At the centre of each planetary stage a small gear drives three 27-tooth planets of module 0.9, 20° pressure angle and profile shift 0.5, whose centres lie on a 41.5 mm circle. The stage needs 18 teeth here. The gear is carried by a shaft with a 12 H6 bore in its end, 14.5 mm deep at the least, with a 0.5 mm lead-in. Round the bore the shaft is at least 20 mm across. From the shaft's end face, the planets' teeth lie between 0.5 and 17.5 mm, and a hollow in the carrier, 20 mm wide, leaves room up to 22 mm. The harder-worked stage turns at 600 rpm and sees 41 N m in an emergency stop; the other turns at 3,000 rpm under less load. There is grease but no other support. Two go into every gearbox, 3,000 a year.

In a stop each mesh carries 41,000 / (3 × 8.1) = 1,690 N on small teeth, so the flanks must be hard. 16MnCr5 is turned, hobbed and carburised. The shop cannot grind the flanks, so the gears are sorted by span and matched with planets.

The teeth are 18 mm wide and overlap the planets by 0.5 mm at each end. A shift of 0.1 modules suits the given centres.

The shank is drawn at 12.045 mm, smaller than the 14.1 mm root circle, so the hob can run out past the teeth. It is ground last, true to the teeth, to 12 u6: 12.033 to 12.044 mm. Pressed in, it grips over 13 mm between the lead-ins and is estimated to hold 54 N m at its loosest, 0.022 mm of interference, with friction of 0.15 for a dry fit. That avoids a key slot in a shank already at 41,000 / 339 mm³ = 121 MPa of torsion.

The model, in FreeCAD:

```python
"""Sun gear."""

from math import acos, cos, pi, radians, sin, tan

import FreeCAD as App
import Part
from FreeCAD import Vector

EDGE = 0.5  # lead-in on turned edges
SMALL_EDGE = 0.3
SUN_GRIP = 0.045  # on a sun's ground shank, u6 in H6, pressed in dry: the fit alone carries its torque
MODULE, PRESSURE_ANGLE, THINNING = 0.9, 20, 0.015  # mm, degrees, and the mm by which each tooth gap is widened for backlash
SUN_TEETH = 18
SUN_SHIFT = 0.1
PLANET_ROOM = 17
THRUST_T = 0.5
PIN_REACH = PLANET_ROOM + 2 * THRUST_T
SUN_W, SUN_SHANK_D, SUN_SHANK_L = PIN_REACH, 12, 14


def steps(start, *rows):
    """Turned steps (diameter, from, to), from a start and rows of (diameter, to)."""
    ends = [start] + [to for _, to in rows]
    return [(d, ends[k], to) for k, (d, to) in enumerate(rows)]


SUN_OUTSIDE = steps(-SUN_SHANK_L, (SUN_SHANK_D + SUN_GRIP, 0), (MODULE * (SUN_TEETH + 2 + 2 * SUN_SHIFT), SUN_W))


def polar(radius, angle):
    return Vector(radius * cos(angle), radius * sin(angle), 0)


def contour(rows, edge=EDGE):
    """The corners (r, z) of turned steps, with a chamfer on each edge that stands out."""
    points = []
    for k, (d, start, end) in enumerate(rows):
        drops = [(d - rows[n][0]) / 2 if 0 <= n < len(rows) else d for n in (k - 1, k + 1)]
        size = edge if end - start > 2 * edge else SMALL_EDGE
        if end - start <= 2 * size:  # a low land stays square
            drops = [0, 0]
        points += [(d / 2 - size, start), (d / 2, start + size)] if drops[0] > size else [(d / 2, start)]
        points += [(d / 2, end - size), (d / 2 - size, end)] if drops[1] > size else [(d / 2, end)]
    return points


def turned(rows):
    """The solid of revolution of turned steps."""
    outside = contour(rows)
    corners = outside + [(0, outside[-1][1]), (0, outside[0][1])]
    points = [Vector(r, 0, z) for r, z in corners]
    half = Part.Face(Part.makePolygon(points + points[:1]))
    return half.revolve(Vector(0, 0, 0), Vector(0, 0, 1), 360)


def gap_flank(teeth, shift):
    """One involute flank of a tooth gap as (radius, angle from the gap's middle), from the inside outward."""
    pitch_radius = MODULE * teeth / 2
    base, middle = pitch_radius * cos(radians(PRESSURE_ANGLE)), pitch_radius + shift * MODULE
    width = MODULE * (pi / 2 - 2 * shift * tan(radians(PRESSURE_ANGLE))) + THINNING
    involute = lambda r: tan(acos(base / r)) - acos(base / r)
    inner = max(base, middle - 1.25 * MODULE)
    radii = [inner + (middle + 1.25 * MODULE - inner) * (k / 5) ** 1.5 for k in range(6)]
    return [(r, width / (2 * pitch_radius) + involute(r) - involute(pitch_radius)) for r in radii]


def spline(points):
    curve = Part.BSplineCurve()
    curve.interpolate(points)
    return curve.toShape()


def tooth_gaps(teeth, shift, height):
    """All gaps of a spur gear. On +x the gear has a tooth."""
    flank, root = gap_flank(teeth, shift), MODULE * (teeth / 2 + shift - 1.25)
    left, right = ([polar(r, way * angle) for r, angle in flank] for way in (1, -1))
    floor = [] if flank[0][0] < root + 0.01 else [polar(root, way * flank[0][1]) for way in (-1, 1)]
    edges = [spline(left), Part.LineSegment(left[-1], right[-1]).toShape(), spline(right[::-1])]
    edges += Part.makePolygon([right[0], *floor, left[0]]).Edges
    gap = Part.Face(Part.Wire(edges)).extrude(Vector(0, 0, height))
    return [gap.rotated(Vector(0, 0, 0), Vector(0, 0, 1), (180 + 360 * k) / teeth) for k in range(teeth)]


# the blank's seam lies in a tooth gap, so every tooth tip is one face
blank = turned(SUN_OUTSIDE).rotated(Vector(0, 0, 0), Vector(0, 0, 1), 180 / SUN_TEETH)
sun = blank.cut(tooth_gaps(SUN_TEETH, SUN_SHIFT, SUN_W))

result = sun
Part.show(result)
```
